- A toy quadcopter stands on four of these, and each must also show the light of the lamp above it.
- Heights are from the floor.
- Socket: 3.8 mm bore, open downward at 6.9 mm, with a flat shoulder at 9.6 mm. The shoulder has a 2.2 mm light hole in its middle.
- A 3 mm lamp points down through that hole; its tip is at 10.3 mm.
- The part is fitted from below and must not come out in play.
- Landing load to design for: 15 N on one foot, on a hard floor.
- 400,000 a year.

Light and landing load share one path, so the foot is a clear rod in polycarbonate, which is tough as well as clear. It is 9.6 mm long and 3.7 mm across, which leaves 0.1 mm in the bore for glue.

Its top face bears on the shoulder over a ring from 2.2 to 3.7 mm. That is 7 mm², so 15 N gives only about 2 MPa, and the glue merely keeps the foot from falling out.

A hole about 1.5 mm across runs down from the top to 4.5 mm above the floor. It leaves a wall of about 1.1 mm, which cools faster than a solid rod, and it lets the lamp's light deep into the foot. Below the hole the tip stays solid, about 3.6 mm across, so it cools last, sets the moulding time and may sink or hold a void. The tip is a dome, so it slides over carpet edges. The mould parts at 6.6 mm, just below the socket, where a flash line cannot disturb the fit.

The part in FreeCAD (millimetres):

```python
"""Foot. A clear rod that carries the lamp's light out of the socket."""

import math
import FreeCAD as App
import Part
from FreeCAD import Vector

CORE_DRAFT = 0.7
FOOT_D, FOOT_WAIST = 3.7, 6.6  # straight from FOOT_WAIST up
FOOT_SEAT = 9.6
FOOT_CORE_D = 1.4
FOOT_CORE_Z = 4.5


def tan(angle):
    return math.tan(math.radians(angle))


def post(d, tip, root, lead):
    """A core pin, d across at its tip and thicker toward its root above; lead chamfers the tip."""
    root_r = d / 2 + (root - tip) * tan(CORE_DRAFT)
    chamfer = Part.makeCone(d / 2 - lead, d / 2, lead, Vector(0, 0, tip))
    shank = Part.makeCone(d / 2, root_r, root - tip - lead, Vector(0, 0, tip + lead))
    return chamfer.fuse(shank)


def foot_core():
    return post(FOOT_CORE_D, FOOT_CORE_Z, FOOT_SEAT, 0.3)


tip = FOOT_D / 2 - 0.07
dome = Part.makeSphere(tip, Vector(0, 0, tip), Vector(0, 0, 1), -90, 0, 360)
taper = Part.makeCone(tip, FOOT_D / 2, FOOT_WAIST - tip, Vector(0, 0, tip))
straight = Part.makeCylinder(FOOT_D / 2, FOOT_SEAT - FOOT_WAIST, Vector(0, 0, FOOT_WAIST))
p = dome.multiFuse([taper, straight]).removeSplitter()
p = p.cut(foot_core())

result = p.removeSplitter()
Part.show(result)
```
